A power board hangs under the top plate of a drone's hub. Two identical carriers hold it at its distance, one at the front pair of screws and one at the rear. That makes twenty a year.

Datum: the board's upper face, midway between the two screws; X runs from screw to screw.
- M3 screws at X ±15.25 mm go down through plate, carrier and board into nuts.
- The plate's underside is at Z 10.5 mm.
- At the rear, four leads of 2.2 mm diameter cross over the board, with their centres about 7 mm above it and within 11 mm of the middle.
- Solder joints up to 1 mm high stand on the board under the carrier, within 10 mm of the middle.
- The wings' drives begin at X ±22 mm.
- The load is the board with its plugs and leads, shaken in flight.

Four loose spacers would do the job but are awkward to hold while the nuts go on. I join each pair into one yoke: two posts, 6 mm square, with a low bar between them.

The posts are 10.5 mm high, to fill the space between board and plate, and have 3.4 mm holes for the M3 screws. Overall width is 36.5 mm, well inside the drives.

The bar's top is 4 mm above the board, so a window 24.5 mm wide and 6.5 mm high stays open under the plate for the four leads. Under the bar, a relief 1.2 mm high and 21.5 mm wide clears the solder joints, so the carrier stands on the board only near its screws.

It is PETG, printed lying on its side. The whole yoke is then one flat profile, 6 mm thick, with its bar and posts along the layers.

CAD program (OpenSCAD, mm):

```openscad
// Board carrier. One of the two yokes that hang the power board under the top plate.

$fn = 96;
eps = 0.01;

BLOCK_TOP = 9;
POWER_PITCH = 30.5;
POWER_TOP = -1.5;
CARRIER_POST = 6;
CARRIER_BAR = 4;
M3_CLEAR = 3.4;

height = BLOCK_TOP - POWER_TOP;

// A rectangle centred on x, standing on y = 0.
module standing(width, height) {
    translate([-width / 2, 0])
        square([width, height]);
}

module profile() {
    difference() {
        standing(POWER_PITCH + CARRIER_POST, height);
        translate([0, CARRIER_BAR])
            standing(POWER_PITCH - CARRIER_POST, height);
        translate([0, -eps])
            standing(POWER_PITCH - 1.5 * CARRIER_POST, 1.2 + eps);
    }
}

module carrier() {
    difference() {
        rotate([90, 0, 0])
            linear_extrude(CARRIER_POST, center = true)
                profile();
        for (side = [-1, 1])
            translate([side * POWER_PITCH / 2, 0, -eps])
                cylinder(d = M3_CLEAR, h = height + 2 * eps);
    }
}

carrier();
```
